Four battery leads, each 8.5 mm across, leave a drone's sealed electronics bay through one round hole of 35 mm in its 1.6 mm plastic floor. This part has to keep spray, wash water and dust out around them and stop the floor's edge from chafing them. Just below the floor lies a metal plate with a window 44 mm wide, centred on the hole. The leads grow warm in flight and shake with the airframe. It is pushed in from inside the bay by hand, and 300 are made a year.

One soft plug has to seal against the floor and against four leads at once, so I mould it in EPDM, which stands water, weather and warm cables.

The groove for the floor is 35.6 mm across in a 35 mm hole. The floor squeezes the rubber inward all round, and that closes the four 8.5 mm holes on their leads. The holes lie on a circle of 9.5 mm radius, which leaves about 4.9 mm of rubber between neighbours and 4 mm to the groove.

Inside the bay a flange of 40 mm, 2 mm thick, stops the gland from being pulled through. Outside, a lip 2.4 mm long stands 0.8 mm proud of the groove and tapers toward its end, so a thumb can push it through and it then catches behind the floor. At 37.2 mm the lip clears the 44 mm window below.

A lead that is already fitted at both ends can't be laid into a closed hole. So after moulding, a knife slits each hole straight out to the rim, through the full 6 mm of the gland's length. The floor's squeeze then holds the slits shut: it takes 1.9 mm off the groove's girth, and the four slits, drawn 0.2 mm wide, need only 0.8 mm of that.

The part in CadQuery (millimetres):

```python
"""Battery gland. z = 0 is the underside of the bay's floor, and z points down, out of the bay. Each lead is laid in by a slit, which a knife cuts after moulding."""

import math
import cadquery as cq

SIDES = [(-1, -1), (1, -1), (1, 1), (-1, 1)]
TUB_WALL = 1.6
ENTRY_HOLE, ENTRY_SQUEEZE, ENTRY_FLANGE, ENTRY_LIP = 35, 0.3, (40, 2), (0.8, 2.4)  # the floor's hole, across; what the groove's radius has over it; the flange: across, thick; the lip: proud, long
MAIN_ENTRY_R = 9.5
MAIN_LEAD_D = 8.5
ENTRY_SLIT = 0.2  # a knife's cut, drawn as a gap that the floor's squeeze closes
MAIN_ENTRY_HOLES = [((sx * MAIN_ENTRY_R / math.sqrt(2), sy * MAIN_ENTRY_R / math.sqrt(2)), MAIN_LEAD_D) for sx, sy in SIDES]


def spun(*profile):
    """A body of revolution about z from (radius, z) corners."""
    return cq.Workplane("XZ").polyline(profile).close().revolve(360, (0, 0, 0), (0, 1, 0))


holes = MAIN_ENTRY_HOLES

r, (flange, thick), (proud, long) = ENTRY_HOLE / 2 + ENTRY_SQUEEZE, ENTRY_FLANGE, ENTRY_LIP
gland = spun((0, -TUB_WALL - thick), (flange / 2, -TUB_WALL - thick), (flange / 2, -TUB_WALL), (r, -TUB_WALL), (r, 0), (r + proud, 0), (r + proud, 0.4), (r - proud, long), (0, long))
for at, d in holes:
    entry = cq.Workplane("XY").center(*at)
    gland = gland.cut(entry.circle(d / 2).extrude(flange / 2, both=True))
    slit = (
        cq.Workplane("XY", origin=(*at, 0))
        .transformed(rotate=(0, 0, math.degrees(math.atan2(at[1], at[0]))))
        .box(flange / 2, ENTRY_SLIT, flange, centered=(False, True, True))
    )  # the slit runs from the hole straight out to the rim
    gland = gland.cut(slit)

result = gland
```
